On a drawer front, a hanging brass handle needs a post to swing from, and the post must pass a 150 N haul into the wood. The wood is 11 thick at that place, with a decorative plate 1.21 thick on it, bored to suit the post; the fixing has to be reached from inside the drawer. The handle's upper end is 4 wide and 3.42 thick, turns on a 1.5 mm cross pin, reaches 3.0 past the pin's centre at its corners, and must hang at least 4.5 clear of the plate for fingertips. Sixty posts a year, and they should look at home on furniture of about 1750.

A round post with a slot is a job for a lathe and one milling cut, so it is free-cutting C360 brass, turned from 12.7 bar and 20 long.

The inner end is a spigot, 6 across and 8 long, tapped M3 for a screw from inside the drawer. The 12 mm collar above it bears on the plate and covers its hole. A 9 mm neck with a domed end carries the handle.

The slot is 4.3 wide, which gives the handle 0.15 each side. The pin's hole stands 7 above the collar's seat, so the handle hangs 7 − 1.7 = 5.3 clear of the plate. The slot's floor is 3.5 below the pin, enough for the handle's corners to turn, and 2.5 of solid brass separates it from the tapping hole.

At the pin, two cheeks of about 9.7 mm² each carry the pull: 150/19.4 = 8 MPa. The pin's hole is drilled last, in a jig.

The model, in FreeCAD:

```python
"""Pull post."""

import math

import FreeCAD as App
import Part
from FreeCAD import Vector

OVER = 50  # run-out of open cuts
SPIGOT_D, SPIGOT_L, PIVOT, PIN_D, SLOT_W, SLOT_Z = 6, 8, 15, 1.5, 4.3, 11.5
POST_THREAD = (3, 2.5, 7, 9)  # M3, its core, and their depths


def outward_arc(start, end, radius):
    """Arc in the YZ plane, going up and bulging away from the axis."""
    chord = end - start
    sag = radius - math.sqrt(radius**2 - (chord.Length / 2) ** 2)
    outward = chord.cross(Vector(1, 0, 0)).normalize()
    return Part.Arc(start, (start + end) * 0.5 + outward * sag, end).toShape()


# Half profile in the YZ plane, so that the seam falls in the slot
rim = Vector(0, 6, 8.5)
neck = Vector(0, 4.5, SLOT_Z)
shoulder = Vector(0, 4.5, 15.5)
top = Vector(0, 2.8, 20)

lower = Part.makePolygon([
    Vector(0, 0, 0),
    Vector(0, 2.6, 0),
    Vector(0, SPIGOT_D / 2, 0.4),
    Vector(0, SPIGOT_D / 2, SPIGOT_L),
    Vector(0, 6, SPIGOT_L),
    rim,
])
edges = lower.Edges + [
    outward_arc(rim, neck, 7),
    Part.makeLine(neck, shoulder),
    outward_arc(shoulder, top, 7),
    Part.makeLine(top, Vector(0, 0, 20)),
    Part.makeLine(Vector(0, 0, 20), Vector(0, 0, 0)),
]
post = Part.Face(Part.Wire(edges)).revolve(Vector(0, 0, 0), Vector(0, 0, 1), 360)

for d, depth in zip(POST_THREAD[:2], POST_THREAD[2:]):
    post = post.cut(Part.makeCylinder(d / 2, depth))

slot = Part.makeBox(SLOT_W, OVER, OVER - SLOT_Z, Vector(-SLOT_W / 2, -OVER / 2, SLOT_Z))
pin = Part.makeCylinder(PIN_D / 2, 2 * OVER, Vector(-OVER, 0, PIVOT), Vector(1, 0, 0))

result = post.cut(slot).cut(pin)
Part.show(result)
```
